A tool carrier turns half round above a square tube and must be locked at each end. A small spring-out air cylinder under the tube shoots a bolt up through it into the carrier. Design that bolt.

Heights are from the tube's top face. A Ø12 guide bore runs from 0 down to 53 mm below. The carrier's floor is 50 mm above, with a soft steel socket of Ø12.1 bore, 12 mm deep. Between the two the bolt is unsupported. Locked, it should stand about 8 mm in the socket; the cylinder draws it down 10 mm.

The cylinder's rod ends in an M6 stud, 9 mm long, whose shoulder is 48 mm below the datum when locked. The spring pushes with only 12 N.

A torque of 60 N m on the carrier, 72 mm from its axis, loads the tip sideways with 830 N. One a year.

Bending decides the material. From the guide's mouth to the middle of the grip in the socket is about 53 mm, so 830 N makes 44 N m. On a Ø11.95 shank that is some 260 MPa, more than mild steel stands. I use 42CrMo4, hardened and tempered.

The bolt is 106 mm long: 48 mm in the guide, 50 mm across the gap and 8 mm in the socket. Drawn down 10 mm, it clears the carrier by 2 mm.

With 12 N behind it, it must slide freely and find the hole by itself. The shank is ground to 0.05 mm under the bore. The tip tapers by 1 mm in radius over 2.5 mm, so it still enters when the carrier stops about 1 mm off. That leaves 5.5 mm of full diameter to carry the load.

It is turned from bar. The lower end has an M6 thread 11 mm deep for the 9 mm stud.

CAD program (build123d, mm):

```python
"""Lock bolt, tip up, with its lower end at Z = 0: 48 mm below the tube's top face when locked.

BOLT_LOW and BEAM_Z are heights from the tube's middle, 35 mm below that face.
"""

import math
from build123d import *

RUN = 0.05  # play of a running fit, off the shaft
PITCH = {4: 0.7, 5: 0.8, 6: 1, 8: 1.25, 10: 1.5}
BOLT_D, BOLT_TAPER, BOLT_ENGAGED, BOLT_LOW, BOLT_THREAD, BOLT_THREAD_L = 12, (1, 2.5), 8, -13, 6, 11
BEAM_Z = 85
BASE = (Align.CENTER, Align.CENTER, Align.MIN)


def chamfered(points):
    """A closed outline; a third number at a corner is its chamfer."""
    out = []
    for before, point, after in zip(points[-1:] + points[:-1], points, points[1:] + points[:1]):
        if len(point) == 2:
            out.append(point)
            continue
        for other in (before, after):
            share = point[2] / math.dist(point[:2], other[:2])
            out.append(tuple(a + (b - a) * share for a, b in zip(point[:2], other)))
    return out


def section(points, plane=Plane.XZ):
    """Half the section of a round piece: (radius, z), or (x, radius) on Plane.XY."""
    with BuildSketch(plane) as half:
        with BuildLine():
            Polyline(chamfered(points), close=True)
        make_face()
    return half.sketch


def drill(at, along, d, depth):
    with Locations(Plane(at, z_dir=along)):
        Cylinder(d / 2, depth, align=BASE, mode=Mode.SUBTRACT)


def tap(at, along, d, depth):
    """A blind thread with its core hole three pitches deeper."""
    drill(at, along, d, depth)
    drill(at, along, d - PITCH[d], depth + 3 * PITCH[d])


BOLT_L = BEAM_Z + BOLT_ENGAGED - BOLT_LOW


def lock_bolt_profile(grinding_stock=0):
    r, (drop, lead) = (BOLT_D - RUN) / 2 + grinding_stock, BOLT_TAPER
    return [(0, 0), (r, 0, 0.5), (r, BOLT_L - lead), (r - drop, BOLT_L), (0, BOLT_L)]


with BuildPart() as bolt:
    revolve(section(lock_bolt_profile()), Axis.Z)
    tap((0, 0, 0), (0, 0, 1), BOLT_THREAD, BOLT_THREAD_L)

result = bolt.part
```
